This ring sits between the thin steel cup of a strain wave gear and the inner race of a robot joint's output bearing. It centres the cup and clamps the race. Measure from the cup's boss face, z towards the output. The boss is Ø42, stands 1 mm proud of the cup's floor and has a Ø15 tube through it. The bearing, 50 × 80 × 13, starts at z = 3, behind a 0.3 mm shim of Ø55 that is chosen to the measured bearing. The output flange holds the race from the far side, and its Ø50 pilot ends at z = 5. Ten M5 screws on a 33 mm circle from 18° on pull the whole stack together, past a 3 mm pin 18.5 mm from the axis at 180°. By friction they pass on 204 N m at peak. It runs in grease; with two to an arm, 800 a year.

If ring and flange met before the race was tight, the bearing would be loose. The ring's pilot therefore ends at z = 4.96, which leaves 0.04 mm to the flange. The screws draw that gap shut, so the race is nipped first and the faces then carry the friction.

Everything here depends on faces and diameters that are true to each other, so the ring is turned. At a friction of 0.15, on faces wiped free of grease, 204 N m asks 8.2 kN of each of the ten M5 screws. Tightened to about 11 kN each they hold 270 N m, and that pressure speaks for 7075-T6.

The pilot is 49.97 mm and enters the race by 2 mm, enough to centre it. The shoulder behind it is 55 mm wide, as wide as the shim. On the cup's side a rim 0.7 mm high, bored 42.03 mm, reaches round the boss and centres the cup. The screws pass in 5.5 mm holes and so do no centring; the pin's hole is 3 mm and sets the angle.

CAD program (FreeCAD, mm):

```python
"""Race ring 25. Centres the flexspline, and clamps the inner race against the output flange.

The boss face of the cup, from which the brief measures, lies at z = 30 here."""

import math
import FreeCAD as App
import Part
from FreeCAD import Vector

SEAM = 0.3
PLAY = 0.03
LEAD_IN = 0.4
CLEARANCE = {2: 2.4, 2.5: 2.7, 3: 3.4, 4: 4.5, 5: 5.5}


def polar(r, angle, z=0):
    return Vector(r * math.cos(math.radians(angle)), r * math.sin(math.radians(angle)), z)


def bolt_circle(pcd, count, z, start=0):
    return [polar(pcd / 2, start + 360 * k / count, z) for k in range(count)]


SPLINE_Z = -2
SHIM_T = 0.3
NIP = 0.04


class Drive:
    """One size of joint drive. z runs toward the output, from the face where gear housing and motor housing meet."""

    def __init__(self, gear_length, boss_d, out_pcd, out_count, out_screw, roller_bore, tube, race_t, dowel_d):
        self.boss_d = boss_d
        self.out_pcd, self.out_count, self.out_screw = out_pcd, out_count, out_screw
        self.roller_bore = roller_bore
        self.tube = tube
        self.race_t = race_t
        self.dowel_d = dowel_d
        self.cup_face = SPLINE_Z + gear_length
        self.roller_z = self.cup_face + race_t
        self.land_d = roller_bore + 5


D25 = Drive(gear_length=32, boss_d=42, out_pcd=33, out_count=10, out_screw=5,
            roller_bore=50, tube=15, race_t=3, dowel_d=3)


def half_section(*corners):
    """The section of a turned piece, from corners (diameter, z) or (diameter, z, chamfer)."""
    spots, points = [Vector(c[0] / 2, 0, c[1]) for c in corners], []
    for k, (corner, spot) in enumerate(zip(corners, spots)):
        beside = (spots[k - 1], spots[(k + 1) % len(spots)])
        points += [spot + (other - spot).normalize() * corner[2] for other in beside] if len(corner) > 2 else [spot]
    return Part.Face(Part.makePolygon(points + points[:1]))


def cup_places(s, z):
    return bolt_circle(s.out_pcd, s.out_count, z, 180 / s.out_count)


def cup_holes(s, z, depth):
    return [Part.makeCylinder(CLEARANCE[s.out_screw] / 2, depth, place) for place in cup_places(s, z)]


def dowel_hole(s, z, depth):
    """One spring pin between two screws clocks flexspline, race ring, flange and hub, and holds them together until the screws are in."""
    return Part.makeCylinder(s.dowel_d / 2, depth, Vector(1 - (s.boss_d - s.dowel_d) / 2, 0, z))


def race_ring_holes(s):
    return cup_holes(s, s.cup_face, s.race_t + 2) + [dowel_hole(s, s.cup_face, s.race_t + 2)]


s = D25

pilot, rim, bore = s.roller_bore - PLAY, s.cup_face - 0.7, s.tube + PLAY
section = half_section((bore, s.cup_face, SEAM), (s.boss_d + PLAY, s.cup_face), (s.boss_d + PLAY, rim, SEAM), (s.land_d, rim, SEAM), (s.land_d, s.roller_z - SHIM_T),
                       (pilot, s.roller_z - SHIM_T), (pilot, s.roller_z + 2 - NIP, LEAD_IN), (bore, s.roller_z + 2 - NIP))
ring = section.revolve(Vector(0, 0, 0), Vector(0, 0, 1), 360)
ring = ring.cut(race_ring_holes(s))

result = ring
Part.show(result)
```
